This plate closes a wafer aligner and carries its spindle. Datum: plate centre, upper face.

- Spindle housing from below at x -71: spigot 36.95 x 7.5, four M3 screws from above on radius 23, the first at 45°. A chuck 58 across turns 1 mm above the plate.
- Light passes down through 88 x 3 at x 53.5. A window over it has six M2.5 screws, 3 x 2 at 35.5 x 16, centred on x 52.
- Service opening 62 x 10 at (51.5, -28.5), under a flush lid 91 x 19 x 2.5, corners R4, two M3 screws 78 apart.
- Left upright: two M4 screws at x -118.5, y ±15.
- Right upright: dowels of 5.01, 4 high, at x 120, y ±17. A lamp post on top, pilot 7.95 at x 115, is screwed through to it by M4 at x 113.5, y ±11.
- Sheet covers below, inside 250 x 133, R22, 1.5 thick.
- Hanging load 1.6 kg; 400 a year.

The plate ties spindle, slit and lamp together, so their seats should come from one milling job. I use 8 mm of 6061-T6, anodised, which takes the whole 7.5 mm spigot in a bore of 37.

The chuck runs only 1 mm above, so the housing's screws are countersunk. The chuck then hides them.

One dowel enters a hole of 5.05 and places the plate. The other enters a slot 5.05 x 7, which takes up the error of their pitch. Both are 4.5 deep and blind, so nothing shows on top, and lead-ins let the plate slip on by hand.

The light slot is 94 x 6, larger than the 88 x 3 of light, so its edge never shades the view. The lid's pocket has 0.25 all round and a round end that stays open for a fingernail.

Below a rim 4.5 thick, the plate steps in to fit inside the covers with 0.4 of play, and so locates them.

CAD program (build123d, mm):

```python
"""Top plate. The upper face is z = 0."""

from build123d import *

DOWN = (Align.CENTER, Align.CENTER, Align.MAX)
NZ = (0, 0, -1)
CLEAR = {2.5: 2.9, 3: 3.4, 4: 4.5}
SUNK_HEAD = 2.24  # ISO 10642: the head's diameter over the thread's
LEAD_IN = 0.5
REAMER_STOCK = 0.2
PILOT_PLAY = 0.05  # comes off a made spigot, and goes on the seat of a bought one
BODY_L = 254
BODY_W = 137
BODY_R = 24
TOP_RIM = 4.5
TOP_T = 8  # with the rebate inside the covers
COVER_T, COVER_SETBACK, COVER_PLAY = 1.5, 0.5, 0.4
FRAME_SCREW_X, FRAME_SCREW_Y = 118.5, 15
DOWEL_D = 5
DOWEL_OUT = 4
DOWEL_X = 120
DOWEL_PITCH = 34
DOWEL_SLIP_D, DOWEL_SLOT_L, DOWEL_ROOM = DOWEL_D + PILOT_PLAY, 7, DOWEL_OUT + LEAD_IN  # their slip hole and slot in the top plate
PLATE_T = 2.5
AXIS_X = -71
OPTIC_X = 53.5
WINDOW_SCREW_X, WINDOW_SCREWS = 52, (35.5, 16, 3, 2)  # pitches and counts
LIGHT_SLOT = (94, 6)
INSET_AT, INSET_L, INSET_W, INSET_R, INSET_GAP, INSET_SCREWS = (51.5, -28.5), 91, 19, 4, 0.25, 78
SERVICE_SLOT = (62, 10)
HEAD_X = 67.5
HEAD_L = 119
HEAD_WALL = 2.5
POST_L = 19
POST_X = HEAD_X + HEAD_L / 2 - HEAD_WALL - POST_L / 2
FOOT_SCREW_X, FOOT_SCREW_Y = 113.5, 11
POST_PILOT = 8
HOUSING_SCREWS = (23, 4, 45)
HOUSING_PILOT = 37


def facing(point, way):
    """A place whose z axis points the given way."""
    return Plane(origin=point, z_dir=way).location


def bore(d, depth):
    Cylinder(d / 2, depth, align=DOWN, mode=Mode.SUBTRACT)


def seat(d, depth):
    """A bore with a lead-in."""
    bore(d, depth)
    Cone(d / 2, d / 2 + LEAD_IN, LEAD_IN, align=DOWN, mode=Mode.SUBTRACT)


def ream(d, depth):
    """A blind H7 hole; its drill goes deeper than the reamer."""
    bore(d, depth)
    bore(d - REAMER_STOCK, depth + 2 * LEAD_IN)


def countersink(d, depth):
    """The clearance hole and seat of an ISO 10642 screw."""
    bore(CLEAR[d], depth)
    Cone(d / 2, SUNK_HEAD * d / 2, (SUNK_HEAD - 1) * d / 2, align=DOWN, mode=Mode.SUBTRACT)


def body_outline(inset, mode=Mode.ADD):
    RectangleRounded(BODY_L - 2 * inset, BODY_W - 2 * inset, BODY_R - inset, mode=mode)


with BuildPart() as plate:
    with BuildSketch():
        body_outline(0)
    extrude(amount=-TOP_RIM)
    with BuildSketch():
        body_outline(COVER_SETBACK + COVER_T + COVER_PLAY)
    extrude(amount=-TOP_T)
    with BuildSketch():  # the inset plate's pocket, its round end left open for a fingernail
        with Locations(INSET_AT):
            RectangleRounded(INSET_L + 2 * INSET_GAP, INSET_W + 2 * INSET_GAP, INSET_R + INSET_GAP)
            with Locations((INSET_R - INSET_L / 2, 0)):
                Circle(INSET_W / 2 + INSET_GAP)
    extrude(amount=-PLATE_T, mode=Mode.SUBTRACT)
    with BuildSketch():
        with Locations((OPTIC_X, 0)):
            SlotOverall(*LIGHT_SLOT)
        with Locations(INSET_AT):
            SlotOverall(*SERVICE_SLOT)
    extrude(amount=-TOP_T, mode=Mode.SUBTRACT)
    with Locations(facing((AXIS_X, 0, -TOP_T), NZ)):
        seat(HOUSING_PILOT, TOP_T)
    with Locations((AXIS_X, 0)), PolarLocations(*HOUSING_SCREWS):  # under the chuck
        countersink(3, TOP_T)
    with Locations((WINDOW_SCREW_X, 0)), GridLocations(*WINDOW_SCREWS):
        bore(2.5, TOP_T)  # M2.5
    with Locations(INSET_AT), GridLocations(INSET_SCREWS, 0, 2, 1):
        bore(3, TOP_T)  # M3
    with Locations((-FRAME_SCREW_X, 0)), GridLocations(0, 2 * FRAME_SCREW_Y, 1, 2):
        countersink(4, TOP_T)
    with Locations((FOOT_SCREW_X, 0)), GridLocations(0, 2 * FOOT_SCREW_Y, 1, 2):
        bore(CLEAR[4], TOP_T)
    with Locations((POST_X, 0)):
        seat(POST_PILOT, TOP_T)
    with Locations(facing((DOWEL_X, -DOWEL_PITCH / 2, -TOP_T), NZ)):  # one dowel places the plate
        ream(DOWEL_SLIP_D, DOWEL_ROOM)
        seat(DOWEL_SLIP_D, DOWEL_ROOM)
    with BuildSketch(Plane.XY.offset(-TOP_T)):  # the other squares it; the slot takes up the error of their pitch
        with Locations((DOWEL_X, DOWEL_PITCH / 2)):
            SlotOverall(DOWEL_SLOT_L, DOWEL_SLIP_D, rotation=90)
    extrude(amount=DOWEL_ROOM, mode=Mode.SUBTRACT)
    chamfer(plate.edges(Select.LAST).group_by(Axis.Z)[0], LEAD_IN)

result = plate.part
```
